- Carriage frame in a vacuum gate valve. It pushes the gate on to its seat through four swinging links.
- Datum, valve shut: x from the port axis toward the drive, z off the centreline, h from the back track.
- Link pins: 4 × 12 mm dowels at x = 19.8 and −16.2, z = ±28, h = 4.1. Links: 4 mm thick, 7 mm wide, 8.5 mm between eyes, swinging 12° to 43°. Load 975 N in all.
- Wheel axles: 5 mm, at x = 23 and −27, h = 9.9; bearings begin at z = ±36.5, each on a 1 mm shim against the frame.
- Stop bar: 8 mm, h = 8.7, sliding 4 mm, rear end at x = −12; then a 15.5 mm spring. The gate's 4 mm lug enters it at x = −23.
- Gate: two ribs, 44 × 8 mm, centred at x = 0, z = ±21.9, their backs at h = 9.2. Folding the links brings them 2.1 mm nearer the track and moves them −4 mm in x.
- Drive rod: 4 mm eye on a pin at x = 10.6, h = 10. Its 7 mm nut begins 12.8 mm from the pin and swings from 24° off the x axis toward +z to 50° toward −z.
- Room: x −39 to 33, h 0.2 to 14.
- Dowels must be removable. No trapped gas.
- 300 a year.

Every pin, axle and bore must agree with the others, so I mill the frame from one piece of 304, 64 × 71 × 13.3 mm, and ream the holes.

Two side rails, 5.4 mm wide, carry the load from link pins to wheels. Slots 4.2 mm wide let the links swing between rail and web, so each dowel is held on both sides of its link. The worst rail section bends under about 207 N × 10.8 mm. With the dowel hole taken off, that is some 24 MPa.

The 6.6 mm web stops the gate when the links fold. Two raised guides hold the bar in an 8 mm bore, and the 10 mm gap between them gives the lug its travel. The bore ends blind behind the spring, so a 2 mm hole vents it.

Two windows and an open bay at the drive end let the dowels be driven out. The bay also gives the drive rod room to swing.

The model, in OpenSCAD:

```openscad
// Strongback, the carriage frame. x is the brief's x and y its z; z = 0 is the frame's back, at h = 0.5.

$fn = 96;
eps = 0.01;

SIDES = [1, -1];
RUN = 0.04;
PRESS = 0.026;
FLOAT = 0.1;
WALL = 3;
GAP = 20;
CASE_END = -43;
SEAT_Y = -GAP / 2;
END_WALL = CASE_END + WALL;
LINK_T = 4;
PIN_D = 4;
LEVER_L = 69;
LOWER_L = 42;
SHUT_ANGLE = 16.5;
LEVER_TURN = 180 + SHUT_ANGLE;
PIVOT = [115, 37];
KNEE = PIVOT + LEVER_L * [cos(LEVER_TURN), sin(LEVER_TURN)];
CARRIAGE_PIN = [KNEE[0] - sqrt(pow(LOWER_L, 2) - pow(KNEE[1], 2)), 0];
PIN_GRIP = 10.5;
FORK_W = LINK_T + 2 * FLOAT;
GATE_H = 10.7;
GATE_GAP = 0.1;
GATE_PIN_H = 7.5;
SWING_L = 8.5;
SWING_X = 18;
SWING_Z = 28;
SWING_SHUT = 12;
LIFT = 2.1;
DOWEL_HOLE = PIN_D - 0.01;
LONG_DOWEL = 12;
GATE_Y = SEAT_Y + GATE_GAP;
GATE_PIN_Y = GATE_Y + GATE_PIN_H;
ROOT_X = SWING_L * sin(SWING_SHUT);
ROOT_Y = GATE_PIN_Y + SWING_L * cos(SWING_SHUT);
BAR_D = 8;
BAR_L = 28;
BAR_Y = 1.3;
BAR_VENT = 2;
SPRING_L = 15.5;
SPRING_X = END_WALL + BAR_L;
BACK_Y = 9.5;
BACK_FRONT = -35;
BACK_REAR = 29;
BACK_W = 71;
BACK_H = 13.3;
BACK_R = 1;
BACK_L = BACK_REAR - BACK_FRONT;
BACK_X = (BACK_FRONT + BACK_REAR) / 2;
WEB_T = BACK_Y - (GATE_Y + GATE_H + LIFT);
RAIL_IN = SWING_Z + FORK_W / 2;
SLOT_L = 16;
WINDOW_L = 8;
WINDOW_W = 14;
WINDOW_R = 3.5;
BAY_X = 16;
CHEEK_Z = SWING_Z - LONG_DOWEL / 2;
GUIDES = [[BACK_FRONT, -30], [-20, 5.5]];
GUIDE_W = 12;
PAD_H = BACK_Y - FORK_W / 2;
PIN_SINK_D = 7;
STUD_HOLE = PIN_D - RUN - 0.02;
CARRIAGE_PIN_Y = PIN_GRIP - FORK_W / 2;
WHEEL_D = 19.85;
WHEELS_X = [23, -27];
BEARING_BORE = 5;
AXLE_D = BEARING_BORE - 0.01;
AXLE_L = 10.2;
WHEEL_Y = (GAP - WHEEL_D) / 2;

module rounded_rectangle(l, w, r) {
    offset(r = r) square([l - 2 * r, w - 2 * r], center = true);
}

module slot(l, w) {
    hull()
        for (s = SIDES)
            translate([s * (l - w) / 2, 0]) circle(d = w);
}

// Two windows and the bay in which the drive rod's nut swings; the dowels are driven out into them.
module strongback_openings() {
    for (s = SIDES)
        translate([ROOT_X - SWING_X, s * (CHEEK_Z - WINDOW_W / 2)])
            rounded_rectangle(WINDOW_L, WINDOW_W, WINDOW_R);
    translate([BACK_REAR, 0])
        rounded_rectangle(2 * (BACK_REAR - BAY_X), 2 * CHEEK_Z, WINDOW_R);
}

// A hole into the side face s, square to it.
module side_hole(x, s, z, d, depth) {
    translate([x, s * BACK_W / 2, z])
        rotate([90, 0, 0])
            cylinder(d = d, h = 2 * depth, center = true);
}

module blank() {
    difference() {
        translate([BACK_X, 0, 0])
            linear_extrude(BACK_H) rounded_rectangle(BACK_L, BACK_W, BACK_R);
        translate([BACK_FRONT - eps, -RAIL_IN, WEB_T])
            cube([BACK_L + 2 * eps, 2 * RAIL_IN, BACK_H]);
    }
    // the rod end's pad
    translate([0, -GUIDE_W / 2, 0])
        cube([BAY_X, GUIDE_W, PAD_H]);
    for (g = GUIDES)
        translate([g[0], -GUIDE_W / 2, 0])
            cube([g[1] - g[0], GUIDE_W, BACK_H]);
}

module strongback() {
    difference() {
        blank();

        translate([0, 0, -eps])
            linear_extrude(BACK_H + 2 * eps) {
                for (a = SIDES, b = SIDES)
                    translate([a * SWING_X, b * SWING_Z]) slot(SLOT_L, FORK_W);
                strongback_openings();
            }

        // carriage pin, its head sunk from below
        translate([CARRIAGE_PIN[0], CARRIAGE_PIN[1], -eps]) {
            cylinder(d = STUD_HOLE, h = BACK_H + 2 * eps);
            cylinder(d = PIN_SINK_D, h = BACK_Y - CARRIAGE_PIN_Y + eps);
        }

        // dowels
        for (a = SIDES, b = SIDES)
            side_hole(a * SWING_X + ROOT_X, b, BACK_Y - ROOT_Y,
                      DOWEL_HOLE, BACK_W / 2 - CHEEK_Z + WINDOW_R);

        // wheel axles
        for (x = WHEELS_X, s = SIDES)
            side_hole(x, s, BACK_Y - WHEEL_Y, AXLE_D - PRESS, AXLE_L);

        // spring bar, open to the front, and its vent
        translate([SPRING_X + SPRING_L - BACK_L, 0, BACK_Y - BAR_Y])
            rotate([0, 90, 0])
                cylinder(d = BAR_D, h = BACK_L);
        translate([SPRING_X + SPRING_L / 2, 0, -eps])
            cylinder(d = BAR_VENT, h = BACK_Y - BAR_Y + eps);
    }
}

strongback();
```
